- Closes the top of a robot's column and carries the separate plate on which the arm stands.
- Below it: rectangular steel tube, 150 x 200 mm outside, 6 mm wall, 10 mm outside corners.
- Above it: a round plate with a 70 mm hole in the middle, held by six M12 screws on a 116 mm circle, the first 30° from the 150 mm direction. The screws reach 15 mm below the joint.
- Two 8 x 20 mm dowels locate that plate. They lie on the 150 mm direction, 58 mm either side of the middle, and stand 10 mm out.
- Load through the joint: 1,240 Nm of tipping in any direction, 1,150 Nm of twist.
- Yearly need: 150.

The six screws see at most 2 x 1,240 / (6 x 0.058) = 7.1 kN each, so the piece is mainly a thick carrier for threads. I laser-cut it from 20 mm S235 plate. That gives the 15 mm of thread and 5 mm beyond the screws' tips.

Its outline follows the tube, 150 x 200 mm with 10 mm corners, so it welds on round the edge and nothing stands out from the column. A square lower edge would leave no groove for that weld: ground flush, little of the bead would remain. So that edge is milled to a bevel of 5 mm x 45° all round, which the weld fills against the tube's 6 mm wall. The plate still rests on the inner 1 mm of that wall, which is the weld's root. The thread circle lies wholly inside the tube's wall, away from the weld.

The threads and the dowel holes are made after welding, because the heat would move them. The dowel holes are reamed to 7.98 mm for a press fit and are 10.5 mm deep, so each pin goes 10 mm in and stands 10 mm out. They sit midway between two screws. A 70 mm hole matches the one in the plate above.

The part in CadQuery (millimetres):

```python
"""Column head."""

import cadquery as cq

COLUMN_X = 150
COLUMN_Y = 200
COLUMN_CORNER = 10
COLUMN_PLATE_T = 20
HEAD_BEVEL = 5  # round the lower edge: the groove for the weld to the tube
TOP_BOLT_R, TOP_BOLTS, TOP_HOLE_R = 58, 6, 35  # the top plate is machined by itself, then doweled and bolted to the column's head
TOP_DOWELS = [(-TOP_BOLT_R, 0), (TOP_BOLT_R, 0)]


def end_plate(width, height, thickness, corner_r):
    return (
        cq.Workplane("XY")
        .box(width, height, thickness, centered=(True, True, False))
        .edges("|Z")
        .fillet(corner_r)
    )


def make_column_head():
    return (
        end_plate(COLUMN_X, COLUMN_Y, COLUMN_PLATE_T, COLUMN_CORNER)
        .faces("<Z")
        .edges()
        .chamfer(HEAD_BEVEL)
        .faces(">Z")
        .workplane(origin=(0, 0, COLUMN_PLATE_T))
        .hole(2 * TOP_HOLE_R)
        .polarArray(TOP_BOLT_R, 180 / TOP_BOLTS, 360, TOP_BOLTS)
        .hole(12)
        .pushPoints(TOP_DOWELS)
        .hole(7.98, 10.5)
    )


result = make_column_head()
```
